A small slide is set up and down by a knob, whose stainless pinion climbs a fixed toothed bar; this is the bar. It lies in a groove 5.1 mm wide, open at both ends, in an aluminium rail 80 mm long, with M2 threads in the groove's floor 3 and 77 mm from the rail's lower end. The pinion has 18 teeth of module 0.5 at 20 degrees and is 6 mm wide. Its axis is 8.7 mm above the groove's floor and travels from 44.5 to 71 mm above the rail's lower end. The push is a finger's, about 5 N, and there is no regular greasing. 60 a year.

Brass runs against a stainless pinion without grease and cuts cleanly at this small module. The blank is milled, then the gaps between the teeth are cut across it one by one with a module 0.5 rack cutter, the table moving on 1.571 mm each time.

The pinion's pitch radius is 4.5 mm, so the pitch line lies at 8.7 - 4.5 = 4.2 mm above the floor and the tooth tips at 4.7. About 3.6 mm of solid bar is left under the roots, far more than 5 N needs.

At its top position the pinion reaches past 75 mm, over the edge of the upper screw's head. Each end is therefore cut down to a tongue 6 mm long and 1.2 thick, where an M2 pan head tops out at 2.8 mm, under the pinion's path. The teeth run over nearly the whole 68 mm between the tongues.

At 5 mm wide the bar drops into the groove with 0.1 mm of play, and the groove keeps it straight.

The part in CadQuery (millimetres):

```python
"""Rack."""

import math
import cadquery as cq

SLIDE_L = 80
SLIDER_Z = 71
MODULE = 0.5
PINION_TEETH = 18
PINION_X = 10.7
RACK_W, RACK_SEAT, RACK_END, RACK_END_T, END_SCREW_Z = 5, 2, 6, 1.2, (3, 77)
PITCH_R = MODULE * PINION_TEETH / 2
CLEARANCE = {2: 2.2}

RACK_LINE = PINION_X - PITCH_R - RACK_SEAT
RACK_GAPS = [SLIDER_Z - k * math.pi * MODULE for k in range(-1, 41)]

lean, half = math.tan(math.radians(20)), math.pi * MODULE / 4
gap = [(depth, s * (half + depth * lean)) for s, depth in ((-1, MODULE), (-1, -1.25 * MODULE), (1, -1.25 * MODULE), (1, MODULE))]
teeth = [(RACK_LINE + x, z + dz) for z in reversed(RACK_GAPS) for x, dz in gap]
outline = [
    (0, 0),
    (RACK_END_T, 0),
    (RACK_END_T, RACK_END),
    (RACK_LINE + MODULE, RACK_END),
    *teeth,
    (RACK_LINE + MODULE, SLIDE_L - RACK_END),
    (RACK_END_T, SLIDE_L - RACK_END),
    (RACK_END_T, SLIDE_L),
    (0, SLIDE_L),
]

screws = (
    cq.Workplane("YZ")
    .pushPoints([(0, z) for z in END_SCREW_Z])
    .circle(CLEARANCE[2] / 2)
    .extrude(RACK_END_T)
)
rack = cq.Workplane("XZ").polyline(outline).close().extrude(RACK_W / 2, both=True).cut(screws)

result = rack
```
